Job: hold motor, first gear stage and reducer of a robot's forearm-roll drive in line, as an oil-tight unit. Datum: the mounting face, on the reducer's axis.

- Arm tube: register of 262 bore, 6 deep, M8 screws on a 242 circle, put in from behind. A pin of 8 on the same circle, opposite the motor, clocks the case.
- Motor, behind the datum face: 92 square, pilot 80, four M6 on a 100 circle, its axis 72 off centre.
- Pinion: 39 over its teeth, reaching 42 forward.
- Centre gear: 111 over its teeth, from 24 to 48 forward.
- Reducer hub: 166 across, seated 53 forward, M10 screws on a 146 circle.
- Cable tube through the middle: 46 outside, necked to 44 over the 16 that are pressed into the back wall.
- Harness bracket, on the back face: two M6, 66 and 82 from the axis, opposite the motor.

It passes 1,000 N m at peak and a tilting moment of about 1.2 kN m at rest, twice that in hard braking. Gears and hub are steel; the gears run in oil with 0.2 mm of backlash, and all may warm by 50 K. Oil must be changed from outside the arm, through two pipes. 100 a year.

Warm running decides the material. At 50 K aluminium would outgrow steel by 0.04 mm over the 72 mm between the gears' axes, and the hub's seat would open by 0.05 mm on the radius. Ductile iron nearly follows the steel. The pot shape is sand cast and then milled from both sides.

The back wall is 18 thick and takes the motor's pilot, two of its screws and the cable tube's seat; the motor's outer two screws sit in the rim, which is 14 thick. The inner two threads run through into the oil, outside the motor's O-ring, so their screws need a thread lock that seals. The pinion's pocket is milled from behind to a depth of 47. That leaves 6 mm under the hub's seat, so the O-ring groove there runs round unbroken.

Where the pinion and the motor lie, screws are left out. Eight of ten remain at the hub, with 1,000 / 0.073 / 8 = 1.7 kN each, and ten of twelve at the rim, with 0.8 kN each.

That is the shear from the torque. Tilting in hard braking, 2.4 kN m, pulls harder, most of all beside the gaps: lever over the sum of squares about the pattern's middle gives 2,400 x 0.060 / 0.0146 = 9.9 kN at the hub and 2,400 x 0.109 / 0.0551 = 4.7 kN at the rim. A preload of 20 kN at the hub and 12 kN at the rim, well within M10 and M8, exceeds both. At a friction of 0.12 it also carries the torque, with 8 x 20 x 0.12 x 0.073 = 1.4 kN m and 10 x 12 x 0.12 x 0.121 = 1.7 kN m.

Two radial M12 x 1 threads, 27 forward of the datum, take the oil pipes. Two M10 x 1 plugs in the back wall serve on the bench.

CAD program (CadQuery, mm):

```python
"""Small gear case."""

import cadquery as cq

LEAD = 0.8  # lead-in chamfer
REGISTER_PLAY = 0.15  # off the radius of a gear case's rim
GROOVE_WIDTH = 4
GROOVE_DEPTH = 2.3
MODULE, PINION, GEAR = 1.5, 24, 72
RIM_R, CASE_R, HUB_R, TUBE_R = 131, 101, 83, 23
OFFSET = MODULE * (PINION + GEAR) / 2
POCKET_R = MODULE * (GEAR / 2 + 1) + 3
MOTOR_PILOT, MOTOR_CIRCLE, MOTOR_SCREW = 80, 100, 6
CASE_RIM, CASE_WALL, CASE_HEIGHT, CASE_STOCK, TUBE_SEAT = 14, 18, 56, 3, 16
HUB_START = 53
PINION_ROOM = 47
PILOT_DEPTH = 4
PILOT_GAP = 0.5
OIL_WAY_ANGLES = (216, 324)  # degrees from the motor's side; the oil pipes lead out through the arm tube there
BRACKET_SHIFT = -4
BRACKET_HOLES = [(-62, 0), (-78, 0)]


def turned(profile):
    """Revolves a half section (r, z) about the z axis."""
    return cq.Workplane("XZ").polyline(profile).close().revolve(360, (0, 0), (0, 1))


def drilled(points, d, depth):
    """Round holes from the back face."""
    return points.circle(d / 2).extrude(depth)


back = cq.Workplane("XY")

# The casting's walls keep their draft; it runs 1 mm from the foot to the top of the stock
top = CASE_HEIGHT + CASE_STOCK
foot = CASE_WALL + 2
case_top_r = CASE_R + (top - CASE_HEIGHT) / (top - foot)
pocket_top_r = POCKET_R + 0.5 - (top - HUB_START) / (top - foot)
groove_r = POCKET_R + 2.5

case = turned([
    (TUBE_R - 1, 0),
    (RIM_R - REGISTER_PLAY, 0),
    (RIM_R - REGISTER_PLAY, CASE_RIM),
    (CASE_R + 3, CASE_RIM),
    (CASE_R + 3, foot - 2),
    (CASE_R + 1, foot),
    (case_top_r, CASE_HEIGHT),
    # hub seat and its groove
    (HUB_R + LEAD, CASE_HEIGHT),
    (HUB_R, CASE_HEIGHT - LEAD),
    (HUB_R, HUB_START),
    (groove_r + GROOVE_WIDTH, HUB_START),
    (groove_r + GROOVE_WIDTH, HUB_START - GROOVE_DEPTH),
    (groove_r, HUB_START - GROOVE_DEPTH),
    (groove_r, HUB_START),
    # gear pocket
    (pocket_top_r, HUB_START),
    (POCKET_R - 0.5, foot),
    (POCKET_R - 2.5, CASE_WALL),
    # tube seat
    (TUBE_R + 2, CASE_WALL),
    (TUBE_R + 2, TUBE_SEAT),
    (TUBE_R - 0.6, TUBE_SEAT),
    (TUBE_R - 1, TUBE_SEAT - 0.4),
])

# Motor pilot, groove and room for the pinion
pilot_r = MOTOR_PILOT / 2
motor_groove_r = MODULE * PINION / 2 + 9
motor_groove_z = PILOT_DEPTH + GROOVE_DEPTH - PILOT_GAP
pinion_r = MODULE * (PINION / 2 + 1) + 2
motor_seat = turned([
    (0, 0),
    (pilot_r + LEAD, 0),
    (pilot_r, LEAD),
    (pilot_r, PILOT_DEPTH),
    (motor_groove_r + GROOVE_WIDTH, PILOT_DEPTH),
    (motor_groove_r + GROOVE_WIDTH, motor_groove_z),
    (motor_groove_r, motor_groove_z),
    (motor_groove_r, PILOT_DEPTH),
    (pinion_r, PILOT_DEPTH),
    (pinion_r, PINION_ROOM),
    (0, PINION_ROOM),
])
case = case.cut(motor_seat.translate((OFFSET, 0, 0)))

# Hub screws, with spot faces from the back
case = case.cut(drilled(back.polarArray(73, 54, 252, 8), 11, HUB_START))
case = case.cut(drilled(back.polarArray(73, 54, 252, 8), 18, 11))

# Rim screws, motor screws and plugs
case = case.cut(drilled(back.polarArray(121, 45, 270, 10), 8, CASE_RIM))
case = case.cut(drilled(back.center(OFFSET, 0).polarArray(MOTOR_CIRCLE / 2, 45, 360, 4), MOTOR_SCREW, CASE_WALL))
case = case.cut(drilled(back.polarArray(POCKET_R - 13, 105, 150, 2), 10, CASE_WALL))

# Link pin, reamed to the cone
pin = turned([(0, 0), (4, 0), (4, 10), (3.9, 10), (0, 12.34)])
case = case.cut(pin.translate((-121, 0, 0)))

# Bracket holes, tapped M6
bracket_hole = turned([(0, 0), (3, 0), (3, 11), (2.5, 11), (2.5, 13), (0, 14.5)])
for u, v in BRACKET_HOLES:
    case = case.cut(bracket_hole.translate((u + BRACKET_SHIFT, v, 0)))

# Oil ways, each with a tapped mouth for its nipple
way_depth = CASE_R - POCKET_R + 4
oil_way = turned([
    (0, 0), (6, 0), (6, 14), (5.5, 14), (5.5, 16),
    (4, 16 + 0.6 * 1.5), (4, way_depth), (0, way_depth),
])
oil_way = oil_way.rotate((0, 0, 0), (0, 1, 0), -90).translate((CASE_R + 2, 0, 27))
for a in OIL_WAY_ANGLES:
    case = case.cut(oil_way.rotate((0, 0, 0), (0, 0, 1), a))

result = case
```
